- The shaft ties the ends of two scissor arms together across a pallet lift, and carries a track roller or a pivot ring outside each arm.
- All distances are from the shaft's middle, alike on both sides.
- Arms: 20 mm thick, from 270 to 290 mm, with 25 H7 bores.
- Outside each arm follow a spacer and then the roller or ring, also with 25 mm bores. The stack ends at 352.9 mm with a roller and at 354.4 mm with a ring.
- An 8 mm washer with a countersunk M8 x 25 screw closes each end. It must clamp the whole stack against the shaft.
- Worst load: 5.4 kN at each end, 340 mm out, when a full pallet tips over the deck's end.
- The arms swing about 16 degrees, slowly. Indoor.
- 160 a year; one shaft must serve rollers and rings.

Bending sizes this shaft. The load sits 60.4 mm outside the arm's middle: 5.4 kN x 60.4 mm = 326 N m. In the 25 mm journal that is about 213 MPa, so I take 42CrMo4, bought quenched and tempered with 750 MPa of yield. It is turned from bar and blackened.

Between the arms the shaft is 32 mm thick. The step at 270 mm is the shoulder that the stack is clamped against, and it sets the distance between the arms.

The journals are 24.97 mm, so arms, spacers and rollers slide on by hand.

The shaft ends at 352 mm, 0.9 mm short of the roller stack and 2.4 mm short of the ring stack. The washer therefore always presses on the stack, never on the shaft, and one length serves both.

M8 threads 20 mm deep take the end screws, which reach in at most 16 mm. A small chamfer leads the parts on.

The part in build123d (millimetres):

```python
"""Inner shaft."""

import math
from build123d import *

Z = Vector(0, 0, 1)
SIDES = (1, -1)
DOWN = (Align.CENTER, Align.CENTER, Align.MAX)
PITCH = {3: 0.5, 4: 0.7, 5: 0.8, 6: 1, 8: 1.25, 12: 1.75}  # ISO metric coarse
CORE = {3: 2.5, 4: 3.3, 5: 4.2, 6: 5, 8: 6.8, 12: 10.2}
LEAD_IN = 0.5
RUN = 0.03
ARM_T = 20
INNER_Y = 280
SHAFT_D = 32
JOURNAL_D = 25
SHAFT_HALF = 352
END_THREAD = 20


def facing(point, way, across=None):
    """A place whose z axis points that way."""
    return Location(Plane(origin=point, z_dir=way, x_dir=across))


def blind(diameter, depth, point=140):
    """A drilled hole with its point, at each of the current places."""
    Cylinder(diameter / 2, depth, align=DOWN, mode=Mode.SUBTRACT)
    with Locations((0, 0, -depth)):
        Cone(0, diameter / 2, diameter / 2 * math.tan(math.radians(90 - point / 2)), align=DOWN, mode=Mode.SUBTRACT)


def tapped(size, depth):
    """A blind thread with the drill's run-out, at each of the current places."""
    Cylinder(size / 2, depth, align=DOWN, mode=Mode.SUBTRACT)
    blind(CORE[size], depth + 3 * PITCH[size])


def turned(outline):
    """The half section of a turned piece, from (radius, z) corners."""
    with BuildSketch(Plane.XZ) as section:
        Polygon(*outline, align=None)
    return section.sketch


def shaft_outline(arm_y):
    """One end of a cross shaft: the shoulder, and the journal on which an end screw clamps arm, spacer and ring."""
    journal, c = (JOURNAL_D - RUN) / 2, LEAD_IN
    return [(SHAFT_D / 2, arm_y - ARM_T / 2), (journal, arm_y - ARM_T / 2), (journal, SHAFT_HALF - c), (journal - c, SHAFT_HALF), (0, SHAFT_HALF)]


arm_y = INNER_Y

end = shaft_outline(arm_y)
with BuildPart() as shaft:
    revolve(turned([(r, -z) for r, z in reversed(end)] + end), Axis.Z)
    with Locations(*[facing((0, 0, s * SHAFT_HALF), s * Z) for s in SIDES]):
        tapped(8, END_THREAD)

result = shaft.part
```
